This cap closes the right end of an ionizing bar, 34 mm wide and 58 mm high, with high-voltage parts inside, and carries that end on its tilt pivot. Heights are from the bar's underside and depths from the housing's end face: the housing begins 12 mm up, has a groove 4 mm wide and 1 mm deep along each side from 44.5 mm up, and has screw ports of 2.3 mm bore at 21.7 mm (12.6 mm each side of centre) and 52.5 mm (11.7 mm each side), while the air rail below it ends 25 mm deep, with an 11 mm plug, centred 10 mm up, whose face is 22 mm deep and pushes out with 28 N. Outside, 6 mm beyond the housing, a swivel plate is clamped with about 700 N by an M5 screw 38 mm up into a 12 × 12 × 4 mm square nut, and passes on a 5 N m twist through two 4.5 mm dowels, 51.5 mm up and 4 mm each side; 5,000 a year.

The rail stops short of the housing, so the cap has a foot 24.5 mm long that carries the rail's outline on and leaves a 0.5 mm gap for scatter in length. A tubular boss reaches 21.5 mm in and backs the plug with 0.5 mm of play. A 2 mm rib ties it to the foot.

The nut sits in a 12.4 mm square pocket, which stops it turning. Two staked spots on the rim keep it there when the screw is out. It pulls on 3 mm of plastic: 700 N / 122 mm² = 5.7 MPa.

The dowels are 14.1 mm from the pivot, so 5 N m puts 5000 / (2 × 14.1) = 177 N on each. On the 2.3 mm end plate that is 177 / (4.5 × 2.3) = 17 MPa.

Bosses, pockets and holes all run along the bar, so a two-part mould makes the cap without slides. PC-ABS is tough enough for the pivot, and the V0 grade suits the high voltage inside.

CAD program (build123d, mm):

```python
"""Right cap, as staked over its nut. X runs across the bar, Y up from 10 mm below its underside, Z outward from the housing's end face."""

from math import radians, tan
from build123d import *

WALL, DRAFT, PLAY = 2, 0.6, 0.2
SEAM = 0.5  # gap round the rail, for the scatter of saw, extruder and weld
CUT, ASIDE = Mode.SUBTRACT, Mode.PRIVATE
UP = (Align.CENTER, Align.CENTER, Align.MIN)
BAR_L, CAP_T = 554, 6
HOUSING_L = BAR_L - 2 * CAP_T
WIDTH = 34
SIDE = WIDTH / 2
RAIL_Z, SEAM_Z, EAVE_Z, TOP_Z = 10, 22, 63, 68
RAIL_BEVEL, ROOF_BEVEL, CORNER_R = 6, 5, 4
GROOVE_Z, GROOVE_W, GROOVE_DEEP = 54.5, 4, 1
LOW_PORT = (12.6, 31.7)
HIGH_PORT = (11.7, 62.5)
PORTS = [(s * y, z) for y, z in (LOW_PORT, HIGH_PORT) for s in (-1, 1)]
PITCH = 60
FIRST = 24
MANIFOLD_L = 4 * PITCH
MANIFOLDS = [-3.5 * PITCH - FIRST + MANIFOLD_L * i for i in range(2)]
RAIL_ENDS = (MANIFOLDS[0], MANIFOLDS[1] + MANIFOLD_L)
AIR_Z = 20
PIPE_AF = 13
PLUG_D = 11
PLUG_L = 3
CAP_PLATE, CAP_R, BOSS_DEEP, SCREW_SEAT, NUT_SEAT = 2.3, 2.5, 5.5, 3, 3  # bosses and seats
LEFT_FOOT, RIGHT_FOOT = (HOUSING_L / 2 - abs(x) - SEAM for x in RAIL_ENDS)
PIVOT_Z = 48
PIVOT_HOLE = 5.3
STOP_D = 4.5
DOWELS = [(s * 4, PIVOT_Z + 13.5) for s in (-1, 1)]
NUT_W, NUT_H, NUT_BOSS, STAKE_D, STAKE_H = 12, 4, 3.3, 3.2, 1.5
STAKES = [(0, PIVOT_Z + s * (NUT_W / 2 + 0.5)) for s in (-1, 1)]


def drafted(sketch, plane, length, mode=Mode.ADD, angle=DRAFT):
    """Extrudes a sketch from a plane, narrowing by the mould's draft."""
    prisms = extrude(sketch.sketch, length, dir=(0, 0, 1), mode=ASIDE).solids()
    add([plane * p.draft(p.faces().filter_by(Plane.XY, reverse=True), Plane.XY, angle) for p in prisms], mode=mode)


def rising(z):
    return Plane.XY.offset(z)


def falling(z):
    return Plane((0, 0, z), (-1, 0, 0), (0, 0, -1))


def pins(places, d, root, tip, mode=Mode.ADD):
    """Drafted round bosses or cored holes, d across at the root."""
    length = abs(tip - root)
    with Locations(*[Location((x, y, root), (0 if tip > root else 180, 0, 0)) for x, y in places]):
        Cone(d / 2, d / 2 - length * tan(radians(DRAFT)), length, align=UP, mode=mode)


def rounds(places, d, low, high, mode=Mode.ADD):
    """Parallel round pegs or seats."""
    with Locations(*[(x, y, low) for x, y in places]):
        Cylinder(d / 2, high - low, align=UP, mode=mode)


def section(inset=0, low=RAIL_Z, high=TOP_Z):
    """The outline that housing, rail and caps share."""
    half = [(SIDE - RAIL_BEVEL, RAIL_Z), (SIDE, RAIL_Z + RAIL_BEVEL), (SIDE, EAVE_Z), (SIDE - ROOF_BEVEL, TOP_Z)]
    with BuildSketch(mode=ASIDE) as s:
        Polygon(*half, *[(-y, z) for y, z in half[::-1]], align=None)
        if inset:
            offset(amount=-inset, kind=Kind.INTERSECTION)
        fillet(s.vertices(), CORNER_R - inset)
        with Locations((0, (low + high) / 2)):
            Rectangle(2 * WIDTH, high - low, mode=Mode.INTERSECT)
    return s


def grooves():
    """The housing's side grooves, which run on across the cap."""
    root, top = SIDE - GROOVE_DEEP, GROOVE_Z + GROOVE_W
    with BuildSketch(mode=ASIDE) as s:
        Polygon((root, GROOVE_Z + 0.5), (SIDE + 1, GROOVE_Z - 0.5), (SIDE + 1, top), (root, top), align=None)
        mirror(about=Plane.YZ)
    return s.sketch


def housing_room(foot):
    """What the housing takes up above a cap's foot."""
    rim, top = SEAM_Z - 0.3, 2 * TOP_Z
    with BuildPart() as part:
        with BuildSketch(Plane.YZ):
            Polygon((rim, 0), (rim - foot * tan(radians(DRAFT)), -foot), (top, -foot), (top, 0), align=None)
        extrude(amount=WIDTH, both=True)
    return part.part


staked = True
foot = RIGHT_FOOT
inlet = False
staked = staked

plate_z = CAP_T - CAP_PLATE
deep = BOSS_DEEP if inlet else foot - PLUG_L
with BuildPart() as part:
    drafted(section(), rising(-foot), foot + CAP_T)
    fillet(part.edges().group_by(Axis.Z)[-1], CAP_R)
    with BuildPart(mode=CUT):
        drafted(section(WALL), rising(-foot), foot + plate_z)
        pins(PORTS, 9, plate_z, 0, CUT)
    add(housing_room(foot), mode=CUT)
    with BuildSketch(mode=ASIDE) as pivot, Locations((0, PIVOT_Z)):
        RectangleRounded(NUT_W + 2 * (PLAY + WALL), NUT_W + 2 * (PLAY + WALL), WALL)
    drafted(pivot, falling(plate_z), plate_z + NUT_BOSS)
    with BuildSketch(mode=ASIDE) as seat, Locations((0, AIR_Z)):
        if inlet:
            RegularPolygon(PIPE_AF / 2 + PLAY, 6, major_radius=False)
        else:
            Circle(PLUG_D / 2 - 1.5)
    with BuildSketch(mode=ASIDE) as boss:
        offset(seat.sketch, WALL - PLAY)
        if not inlet:
            with Locations((0, RAIL_Z + 1.2)):  # a rib ties it to the foot
                Rectangle(WALL, AIR_Z - RAIL_Z, align=(Align.CENTER, Align.MIN))
    drafted(boss, falling(plate_z), plate_z + deep)
    drafted(seat, rising(-deep), plate_z + deep, CUT)
    extrude(grooves(), CAP_T, dir=(0, 0, 1), mode=CUT)
    rounds(PORTS, 3.2, 0, SCREW_SEAT, CUT)
    pins(PORTS, 6, CAP_T, SCREW_SEAT, CUT)
    rounds(DOWELS, STOP_D + PLAY, plate_z, CAP_T, CUT)
    rounds([(0, PIVOT_Z)], PIVOT_HOLE, 0, CAP_T, CUT)
    with BuildSketch(mode=ASIDE) as nut, Locations((0, PIVOT_Z)):
        Rectangle(NUT_W + 2 * PLAY, NUT_W + 2 * PLAY)
    drafted(nut, rising(-NUT_BOSS), NUT_BOSS + NUT_SEAT, CUT)
    if staked:  # the boss's rim is pushed in over the nut at two places
        rounds(STAKES, STAKE_D, -NUT_BOSS, NUT_SEAT - NUT_H, CUT)
        rounds(STAKES, STAKE_D, NUT_SEAT - NUT_H - STAKE_H, NUT_SEAT - NUT_H)
    if inlet:
        extrude(rising(plate_z) * seat.sketch, CAP_PLATE, mode=CUT)

result = part.part
```
